This cap closes the outer side of a small robot's wheel and hides the screws that hold it. Depths are measured into the wheel from the rim's outer end face.
- Rim: aluminium, bore 97 mm. A groove of 99 mm diameter runs round it from 12 to 15 mm deep.
- Tyre: its flank is flush with the rim's end face, out to 122 mm diameter.
- The wheel's screws lie 24 mm deep, within 35 mm of diameter. They must be reachable in service without breaking the cap.
- Comes off by hand, no tool; stays on at 400 rpm and over kerb knocks.
- May stand out 15 mm at most.
- Visible part, painted to match the body.
- 3,000 a year.

The rim already offers a groove, so the cap snaps in and needs no screws of its own. I mould it in PC-ABS, which bends without cracking and takes paint.

The face is a shallow dish, 2 mm thick and 122 mm across, that stands out 11 mm. Its edge rests on the tyre's flank and covers the end of the rim. A plain edge would give the fingers no hold: it is 1.6 mm high and lies flat on the tyre. So the edge has a notch midway between two catches, 25 mm wide and cut 10 mm in towards the middle. The face still covers the end of the rim there, and a gap of 5 mm opens under it for the fingertips. At a slant one can look in through this gap; from straight ahead the screws stay hidden.

Four catches, each 16 mm wide and 1.6 mm thick, reach into the bore with 0.2 mm of play. Their barbs hold 0.6 mm behind the edge of the groove. Over the 13 mm that bends, and with the strip's curve counted, that is about 1.3 % of strain.

The barb's shape decides service. A square back would lock in the groove and have to be broken. One at 60 degrees would still be too steep. Each catch takes about 12 N to bend, and dry PC-ABS on aluminium has a friction of 0.3 to 0.5: at 0.3 the four would need over 200 N straight off, and at 0.5 they would all but lock, so the cap wouldn't come off by hand. The back therefore slopes at 35 degrees (CATCH_BACK). I estimate 60 to 90 N straight off and about half when one side is lifted, still to be tested. Even that half is about 100 times the weight of the cap, so jolts don't shake it off. But the face stands out past the tyre, and whether the cap stays on when a kerb strikes it there is still to be tested. The front slopes too, for pushing on. A slide in the mould forms the outside of each catch.

The part in FreeCAD (millimetres):

```python
"""Hub cap. Z is the wheel's axis and points out of the wheel; the rim's outer end face is at Z = 153 (RIM_END)."""

import math
import FreeCAD as App
import Part
from FreeCAD import Vector

SEAM = 0.2
RIB_DRAFT = 0.6
LIMB_WALL = 2
TYRE_X = (125, 155)
RIM_R = 51
RIM_WALL = 2.5
HUB_CAP = (61, 45, 164)

ORIGIN = Vector(0, 0, 0)
AXIS = Vector(0, 0, 1)


def rib(x0, x1, width, root, tip):
    """A moulded rib; x0, x1 and width are its size at the tip, and it points down from root to tip."""
    grow = (root - tip) * math.tan(math.radians(RIB_DRAFT))
    w = width / 2
    # a wedge tapers along its Y, so it is made lying down and then stood up
    wedge = Part.makeWedge(x0, tip, -w, -w - grow, x0 - grow,
                           x1, root, w, w + grow, x1 + grow)
    return wedge.rotated(ORIGIN, Vector(1, 0, 0), 90)


def section(points):
    """A lathe profile of (r, z)."""
    corners = [Vector(x, 0, z) for x, z in points]
    return Part.Face(Part.makePolygon(corners + corners[:1]))


RIM_END, RIM_GROOVE = TYRE_X[1] - 2, (138, 141, 1)  # the groove takes the hub cap's catches
CATCH_W, CATCH_T, CATCH_BACK = 16, 1.6, 35  # width, thickness, and the angle of the barb's back
CAP_NOTCH = (25, 10)  # the fingers' notch in the edge: its width, and how far it is cut in

r, flat, face = HUB_CAP
bore = RIM_R - RIM_WALL - SEAM
g0, g1 = RIM_GROOVE[:2]

cap = section([
    (0, face),
    (flat, face),
    (r, RIM_END + 1.6),
    (r, RIM_END),
    (r - 2, RIM_END),
    (r - 2, RIM_END + 0.5),
    (flat - 0.6, face - LIMB_WALL),
    (0, face - LIMB_WALL),
]).revolve(ORIGIN, AXIS, 360)
rim = [e for e in cap.Edges if isinstance(e.Curve, Part.Circle) and abs(e.CenterOfMass.z - face) < 0.01]
cap = cap.makeFillet(5, rim)

# four catches with a lead-in and a sloping back
catch = section([
    (bore - CATCH_T - 0.3, face - 3),
    (bore + 1.2, face - 4.5),
    (bore + 1.1, RIM_END),
    (bore, RIM_END),
    (bore, g1),
    (bore + 0.8, g1 - 0.8 / math.tan(math.radians(CATCH_BACK))),
    (bore + 0.8, g1 - 1.2),
    (bore - 0.2, g0 - 0.3),
    (bore - CATCH_T, g0 - 0.3),
])
finger = catch.rotated(ORIGIN, AXIS, -20).revolve(ORIGIN, AXIS, 40)
finger = finger.common(rib(0, r, CATCH_W, face, g0 - 1))
cap = cap.fuse([finger.rotated(ORIGIN, AXIS, angle) for angle in range(0, 360, 90)]).removeSplitter()

notch = rib(r - CAP_NOTCH[1], r + 1, CAP_NOTCH[0], face, RIM_END - 1)
cap = cap.cut(notch.rotated(ORIGIN, AXIS, 45))  # midway between two catches

result = cap.removeSplitter()
Part.show(result)
```
